A cart's traction battery stands on a shelf below the frame, and two of these hold the shelf up. Heights are in mm above the floor.
- The shelf's underside lies at 195.2, and the shelf is welded on.
- It hangs between two cross members whose flat webs face each other, 670 apart. They reach from 417.6 up to 589.
- Bars that carry the deck hatches run along both webs, with their undersides at 496.8.
- Battery, tray and shelf weigh up to 390 kg, shared by the two. The tray is 489 wide between the cross members, and it is lowered in by crane.
- Nothing may hang below 60.
- Battery acid may drip on it, so it has to be easy to paint all round.
- Need: 200 a year.

A single folded U does the whole job: its legs lie against the two webs and its floor carries the shelf. Built from three pieces, it would have a weld in each lower corner, just where the load turns upward.

It is laser cut from 9.53 mm S235, 80 mm wide, and folded with an inside radius of 12. Half the weight is 1.9 kN, spread over the tray's 489 mm. Even if the corners gave no support against turning, the floor would see 0.19 kN m, or 160 MPa on its 1,211 mm³, against 235. The stiff legs bring that down and leave something for a rough landing of the tray.

The legs are 294.3 mm high and end at 480. That gives 62 mm of lap on the webs for the welds, and stays 17 mm below the bars that carry the hatches. The underside lies at 186, well clear of the limit. Flat strip has no pockets where acid could collect.

CAD program (build123d, mm):

```python
"""Battery strap."""

from build123d import *

PLATE_T = 9.53
BATTERY_BAY = 670
STRAP_W = 80
STRAP_R = 12
STRAP_TOP = 480
SHELF = (920, 580, 4.76)
TRAY_Z = 200


def outline(corners, plane=Plane.XY):
    """A sketch through corners (u, v) or (u, v, fillet radius)."""
    with BuildSketch(plane) as sketch:
        with BuildLine():
            Polyline(*[corner[:2] for corner in corners], close=True)
        make_face()
        for u, v, radius in (corner for corner in corners if len(corner) > 2):
            fillet(sketch.vertices().sort_by_distance((u, v, 0))[0], radius)
    return sketch.sketch


def folded_u(width, height, t, r):
    """The section across x of a sheet that is folded up at both ends; its underside lies on z = 0."""
    half = width / 2
    return outline([(-half, height), (-half, 0, r + t), (half, 0, r + t), (half, height), (half - t, height), (half - t, t, r), (t - half, t, r), (t - half, height)], Plane.YZ)


STRAP_H = STRAP_TOP - TRAY_Z + SHELF[2] + PLATE_T

with BuildPart() as strap:
    extrude(folded_u(BATTERY_BAY, STRAP_H, PLATE_T, STRAP_R), STRAP_W / 2, both=True)

result = strap.part
```
